A welding desk's controls are wired on this plate at the bench, then fitted through its side door. 120 a year.

Positions are (x, y) in mm from the plate's datum, seen from the door.

- Opening: 476 high, 630 wide.
- Posts with M5 nuts: x −220 and 250, y ±210.
- Front, M4: drives at x −240, −175, −110 and supplies at x 130, 235, all y 14 and 186; filter x 235, y −186 and −54; rail (−250, −120), (180, −120).
- Front, M3: circuit board x ±55, y 75 and 145.
- Back, M4: computer, 4.8 kg, x ±170, y 30 and 150.
- Earth screw M5: (−180, −200). The plate must conduct at every unit's foot.
- All units: 11 kg. Each must come off alone, from its own side.

Units sit on both faces and must come off singly, so loose nuts are ruled out: nobody could reach them. Every unit's fixing is a thread in the plate itself.

That sets the thickness. In 5 mm of S235 an M4 thread has seven turns and an M5 six, and the plate is stiff enough for 11 kg on four screws.

The outline is 580 × 460 mm with 5 mm corners. Its height leaves 16 mm in the 476 mm opening, and its width takes in the outermost drives and supplies. The four mounting holes are 6.5 mm for M5 screws, which gives play to find nuts in a welded frame.

The blank is laser-cut, then drilled and tapped in a jig. Zinc plating protects it and still conducts, so each unit's foot is earthed where it stands; paint would insulate them.

The model, in FreeCAD:

```python
"""Backplate."""

import FreeCAD as App
import Part
from FreeCAD import Vector

DOWN = Vector(0, 0, -1)
SIDES = (-1, 1)
DEPTH = 985
SHEET = 2
TUBE = 50
FRAME_BACK = DEPTH - SHEET
CROSS_Y = (330, 800, FRAME_BACK - TUBE / 2)
PLATE_Y, PLATE_W, PLATE_H, PLATE_ROWS, BACKPLATE_T = 580, 580, 460, 420, 5
DRIVES_AT, SUPPLIES_AT, BOARD_AT, FILTER_AT, DIN_AT = [(-240, 100), (-175, 100), (-110, 100)], [(130, 100), (235, 100)], (0, 110), (235, -120), (-35, -120)
DRIVE_HOLES, SUPPLY_HOLES, FILTER_HOLES, COMPUTER_HOLES, COMPUTER_UP, DIN_L = 172, 172, 132, (340, 120), 90, 450
BOARD_HOLES = (110, 70)
EARTH_AT = (-180, -200)


def square(w, h, z=0, at=(0, 0)):
    return [(at[0] + a * w / 2, at[1] + b * h / 2, z) for a in SIDES for b in SIDES]


def holes(points, way, d, depth):
    return [Part.makeCylinder(d / 2, depth, Vector(*p), way) for p in points]


def on_floor(points, z=0):
    return [(x, y, z) for x, y in points]


def pair(at, apart, z=0):
    return [(at[0], at[1] + s * apart / 2, z) for s in SIDES]


PLATE_SCREWS = [(PLATE_Y - y, s * PLATE_ROWS / 2) for y in CROSS_Y[:2] for s in SIDES]
DIN_SCREWS = [(DIN_AT[0] + s * (DIN_L / 2 - 10), DIN_AT[1]) for s in SIDES]

plate = Part.makeBox(PLATE_W, PLATE_H, BACKPLATE_T, Vector(-PLATE_W / 2, -PLATE_H / 2, -BACKPLATE_T))
plate = plate.makeFillet(5, [e for e in plate.Edges if e.BoundBox.ZLength > BACKPLATE_T / 2])

cuts = holes(on_floor(PLATE_SCREWS), DOWN, 6.5, BACKPLATE_T)
units = [p for at in DRIVES_AT for p in pair(at, DRIVE_HOLES)] + [p for at in SUPPLIES_AT for p in pair(at, SUPPLY_HOLES)]
cuts += holes(units + pair(FILTER_AT, FILTER_HOLES) + on_floor(DIN_SCREWS) + square(*COMPUTER_HOLES, at=(0, COMPUTER_UP)), DOWN, 4, BACKPLATE_T)
cuts += holes(square(*BOARD_HOLES, at=BOARD_AT), DOWN, 3, BACKPLATE_T)
cuts += holes(on_floor([EARTH_AT]), DOWN, 5, BACKPLATE_T)

result = plate.cut(cuts)
Part.show(result)
```
